- The bridge of a welding gantry: it spans 1,200 mm between two moving feet and carries the cross stage.
- Datum: underside, front face, mid-length.
- Feet below: M8 threads at x = ±490, ±545, ±600, ±655, 24 behind the front. The left foot also has 4 mm dowels at x = −628 and −517.
- Cross stage on the front, centred 54 above the underside: M5 screws at ±40.75 from that line, x = −310 to 290 in steps of 120; 4 mm dowels on the line at x = −310 and 290.
- Chain anchor on top: M5 at x = −456 and −434. Switch board and its box on the back, around x = −480.
- Load: 280 N at mid-span, 112 behind the front face. The tool point is up to 508 below the underside.
- Room: a saddle passes 53 behind the front face; keep below 150 high.
- 12 a year.

The load hangs behind the beam and twists it, so a closed box is the right section. Aluminium box of 110 × 50 × 8 mm fits the space. It is sawn to 1,350 mm, which leaves 20 mm beyond the last foot screws.

Sag at mid-span is 280 × 1,200³ / (48 × 69,000 × 2.9 million) = 0.05 mm. The load acts 88 mm behind the tube's middle, and its 25 N m twist the beam by 0.00015 rad, or 0.09 mm at the lowest tool point.

Drawn tube isn't flat enough for a stage. The front and underside are milled by 1 mm, and the drill jig locates on these two faces. The 7 mm left gives the M5 screws 1.4 diameters of thread. The finished beam is 49 mm deep, so the saddle clears it by 4 mm.

The M8 screws sit inside the tube on its lower wall. Holes of 14 mm in the top wall let their 13 mm heads and the key through.

The part in CadQuery (millimetres):

```python
"""Beam. Its front is the Y stage's seat and its underside lies on the feet, so both are milled.

The origin is at mid-length in the middle of the unmilled tube: 24 behind the milled front and 54 above the milled underside. y points to the back, z up.
"""

import cadquery as cq

UP = (0, 0, 1)
DOWN = (0, 0, -1)
RIGHT = (1, 0, 0)
BACK = (0, 1, 0)
FRONT = (0, -1, 0)
CLEARANCE = {8: 9}
DOWEL_D = 4
DOWEL_FIT = 0.02
DOWEL_TIGHT, DOWEL_SLIP = DOWEL_D - DOWEL_FIT, DOWEL_D + DOWEL_FIT
STAGE_L = 790
MOUNT_START, MOUNT_PITCH, MOUNT_Y = 70, 120, 40.75
BEAM_L, BEAM_H, BEAM_D, BEAM_WALL = 1350, 110, 50, 8
BEAM_SKIM = 1  # milled off the tube's front and underside
BEAM_SCREWS_X, BEAM_DOWELS_X = (490, 545, 600, 655), (-628, -517)
Y_STAGE_X = -380
END_BOLT = (45, 17)
BOARD_HOLES = (82, 48)
BOARD_X = -480
BOX = (104, 72, 28)

ANCHOR_X = -400 - END_BOLT[0]
BOX_SCREWS_X = BOX[0] / 2 + 7
BEAM_FEET = [(side * x, 0) for side in (-1, 1) for x in BEAM_SCREWS_X]
SEAT_Y, SEAT_UNDER = BEAM_SKIM - BEAM_D / 2, BEAM_SKIM - BEAM_H / 2
STATIONS = [Y_STAGE_X + x for x in range(MOUNT_START, STAGE_L - 50, MOUNT_PITCH)]
HOLE_DEPTH = 2 * BEAM_WALL  # through one wall only


def face(origin, way):
    """Workplane on a side of the beam, x along the beam."""
    return cq.Workplane(cq.Plane(origin=origin, xDir=RIGHT, normal=way))


front = face((0, SEAT_Y, 0), FRONT)
under = face((0, 0, SEAT_UNDER), DOWN)
top = face((0, 0, BEAM_H / 2), UP)
back = face((BOARD_X, BEAM_D / 2, 0), BACK)

# Box section along x
beam = (
    cq.Workplane("XY")
    .box(BEAM_L, BEAM_D, BEAM_H)
    .edges("|X")
    .fillet(BEAM_WALL)
    .cut(cq.Workplane("XY").box(BEAM_L + 2, BEAM_D - 2 * BEAM_WALL, BEAM_H - 2 * BEAM_WALL))
    .intersect(cq.Workplane("XY").box(BEAM_L + 2, BEAM_D, BEAM_H).translate((0, BEAM_SKIM, BEAM_SKIM)))
)

# stage
beam = (
    beam.copyWorkplane(front)
    .pushPoints([(x, z) for x in STATIONS for z in (-MOUNT_Y, MOUNT_Y)])
    .hole(5, HOLE_DEPTH)
)

# stage dowels
beam = (
    beam.copyWorkplane(front)
    .pushPoints([(STATIONS[0], 0), (STATIONS[-1], 0)])
    .cskHole(DOWEL_TIGHT, DOWEL_TIGHT + 0.6, 90, HOLE_DEPTH)
)

# feet
beam = beam.copyWorkplane(under).pushPoints(BEAM_FEET).hole(CLEARANCE[8], HOLE_DEPTH)

# foot dowels
beam = (
    beam.copyWorkplane(under)
    .pushPoints([(x, 0) for x in BEAM_DOWELS_X])
    .cskHole(DOWEL_SLIP, DOWEL_SLIP + 0.6, 90, HOLE_DEPTH)
)

# keys
beam = beam.copyWorkplane(top).pushPoints(BEAM_FEET).hole(14, HOLE_DEPTH)

# anchor
beam = (
    beam.copyWorkplane(top)
    .pushPoints([(ANCHOR_X - 11, 0), (ANCHOR_X + 11, 0)])
    .hole(5, HOLE_DEPTH)
)

# board
beam = beam.copyWorkplane(back).rarray(*BOARD_HOLES, 2, 2).hole(3, HOLE_DEPTH)

# box
beam = (
    beam.copyWorkplane(back)
    .pushPoints([(-BOX_SCREWS_X, 0), (BOX_SCREWS_X, 0)])
    .hole(4, HOLE_DEPTH)
)

result = beam
```
